- Lines the lifting and hanging points of a tank-painting robot, so that steel snap hooks don't chew the aluminium plates.
- Two places, one part for both: a 16 mm hole in a 4 mm plate, and a 16 mm hole in a 6 mm plate.
- Behind the 4 mm plate the space is open as far as the tank's wall, 142 mm away, but another part's edge runs 9 mm from the hole's centre.
- The hook's bar is up to 10 mm thick and swings in the eye.
- Pull: 1,500 N in the plane of the thinner plate, 400 N in the thicker one.
- Must not fall out with the hook off.
- Wet, salty air and paint. 80 a year.

Wear rules out aluminium and rust rules out plain steel, so this is a flanged bush turned from stainless bar. The bar is 316, whose molybdenum helps it withstand salt. 303 cuts more freely, but the sulphur that makes it do so also lets it pit and rust in salty air, and at 80 a year the slower turning of 316 costs little.

The shank is 16.03 mm for a 16 mm hole, so it stays by its press fit. A flange of 20 x 1.5 mm stops it at the plate's face. The shank is 6 mm long: flush in the thicker plate, and 2 mm through the thinner one, where its 8 mm radius passes the neighbouring edge. One length therefore serves both.

A 12.5 mm bore lets a 10 mm hook swing and leaves a 1.75 mm wall, backed all round by the plate but for the 2 mm that stand out of the thinner one. At 1,500 N the thin plate sees 1,500 / (16 x 4) = 23 MPa. Chamfers of 0.5 mm at both mouths keep the hook off sharp edges.

The model, in CadQuery:

```python
"""Hook eye, of stainless steel 316. Keeps a steel hook off the aluminium; z = 0 is under its flange."""

import cadquery as cq

LEAD_IN = 0.5
DECK_T = 6
EYE_PRESS = 0.03
HOOK_EYE = (12.5, 16, 20, 1.5)

bore, shank, flange, proud = HOOK_EYE
eye = (
    cq.Workplane("XZ")
    .polyline([
        (bore / 2, -DECK_T),
        ((shank + EYE_PRESS) / 2, -DECK_T),
        ((shank + EYE_PRESS) / 2, 0),
        (flange / 2, 0),
        (flange / 2, proud),
        (bore / 2, proud),
    ])
    .close()
    .revolve(360, (0, 0, 0), (0, 1, 0))
    .faces("<Z or >Z")
    .edges()
    .chamfer(LEAD_IN)
)

result = eye
```
